Each slot of a servo motor's stator core needs insulation between the grounded steel and a coil side of 54 enamelled wires, fed from a 650 V bus, in a winding that may reach 140 °C. Measured from the shaft axis, the slot runs from 44.9 to 58, widens from 7.8 to 11.2 mm, has floor corners of R1.5 and opens toward the axis through a 2.5 mm mouth, which a separate cap wedge closes from inside; the core is 132 long. It goes in endways before the wire and is varnished afterwards, and 36,000 are needed a year.

Every tenth of wall costs copper, yet the film must survive wires being driven in. A polyester laminate of 0.4 mm does both: 650 V across it is only 1.6 kV/mm. It must be of class F, for 155 °C, since the common class B grade ends at 130 °C, below the winding's 140 °C.

The liner is a U that follows the slot's two sides and floor, with R1.5 at the floor corners. It is open toward the axis, so the wires enter through the mouth. The wedge's legs then overlap it inside and close the path to the steel. Film strip is creased hot into this shape and cut to length, which suits 36,000 a year.

It is 138 long, so 3 mm stands out at each end of the core, where the wires bend over the steel edge. Play of 0.06 to the slot walls lets it slide in endways, and varnish fills that afterwards.

The model, in CadQuery:

```python
"""Slot liner."""

from math import cos, radians, tan
import cadquery as cq

EDGE_R = 0.5
STACK_L = 132
SLOTS = 24
SLOT_ANGLE = 360 / SLOTS
TOOTH_W = 4
SLOT_TOP = 44.9
SLOT_FLOOR = 58
SLOT_R = 1.5
LINER_T, LINER_TOP, LINER_CUFF, SLOT_PLAY = 0.4, SLOT_TOP + EDGE_R, 3, 0.06  # varnish fills the play


def slot_half(x, inset=0):
    """Half the width of a slot between two parallel-sided teeth, at x from the axis."""
    half = radians(SLOT_ANGLE / 2)
    return x * tan(half) - (TOOTH_W / 2 + inset) / cos(half)


def slot_filling(top, inset, radius, length):
    """What lies in a slot from x = top to its floor, inset from its walls."""
    inset += SLOT_PLAY
    floor = SLOT_FLOOR - inset
    side = [(top, slot_half(top, inset)), (floor, slot_half(floor, inset))]
    return (
        cq.Workplane("XY")
        .polyline([(x, -y) for x, y in side] + side[::-1])
        .close()
        .extrude(length)
        .edges("|Z and >X")
        .fillet(radius)
    )


LINER_L = STACK_L + 2 * LINER_CUFF

outside = slot_filling(LINER_TOP, 0, SLOT_R, LINER_L)
inside = slot_filling(SLOT_TOP, LINER_T, SLOT_R - LINER_T, LINER_L)

result = outside.cut(inside)
```
